Under a rail cart hangs a drive unit of about 200 kg: reducer, motor and brake. It needs a mounting that joins it to two steel cross beams. Take the driven axle as zero and count positive toward the cart's middle. The beams' flat undersides, level with each other, cover +30 to +110 mm and −390 to −470 mm. The reducer's feet are 300 mm wide overall and take eight M16 bolts from below, 125 mm either side of the centre line, at +140, −125, −205 and −495 mm. Between the feet and the mounting lies a shim on each side, 4 mm as drawn and changed for 0 to 8 mm as needed. Braking puts 2,640 N m about the axle into the feet. Cable conduits and their clips come within 246 mm of the centre line. The reducer must line up with axles fitted to the finished, welded frame; 50 a year.

None of the bolt rows lies under a beam, so one flat plate across both beams can take all eight bolts, with room for their tips above it. I make it 340 × 685 mm, which leaves 45 mm outside the bolts at the sides and 25 at the ends, and stays clear of the conduits.

The plate is 20 mm S235. If the entire 2,640 N m bent it at one bolt row, the section left between two 16 mm holes, 308 × 20 mm, would see 129 MPa. The same thickness gives M16 more than one diameter of thread, so no nuts are needed in the space above.

It is laser cut and welded under the beams. Welding pulls a frame about, so the eight threads are made afterwards, in line with the axle. They place the reducer only along and across the cart; its height and its tilt from side to side are set by the choice of shims between plate and feet. That puts accuracy where the reducer needs it without machining the frame.

CAD program (FreeCAD, mm):

```python
"""Drive bed. Its origin lies over the driven axle."""

import FreeCAD as App
import Part
from FreeCAD import Vector

BED_W, BED_T = 340, 20
CASE_BOLT_X, CASE_BOLTS_Y, CASE_EDGE = 125, (140, -125, -205, -495), 25
CASE_FOOT_Y = (CASE_BOLTS_Y[-1] - CASE_EDGE, CASE_BOLTS_Y[0] + CASE_EDGE)


def both(values):
    return sorted({s * v for v in values for s in (1, -1)})


def grid(xs, ys):
    return [(x, y) for x in xs for y in ys]


BED_HOLES = grid(both([CASE_BOLT_X]), CASE_BOLTS_Y)
thickness = BED_T
holes = [(16, BED_HOLES)]

piece = Part.makeBox(BED_W, CASE_FOOT_Y[1] - CASE_FOOT_Y[0], thickness,
                     Vector(-BED_W / 2, CASE_FOOT_Y[0], -thickness / 2))
piece = piece.makeFillet(10, [e for e in piece.Edges if e.BoundBox.ZLength > thickness / 2])
for d, places in holes:
    piece = piece.cut([Part.makeCylinder(d / 2, 2 * thickness, Vector(x, y, -thickness))
                       for x, y in places])

result = piece
Part.show(result)
```
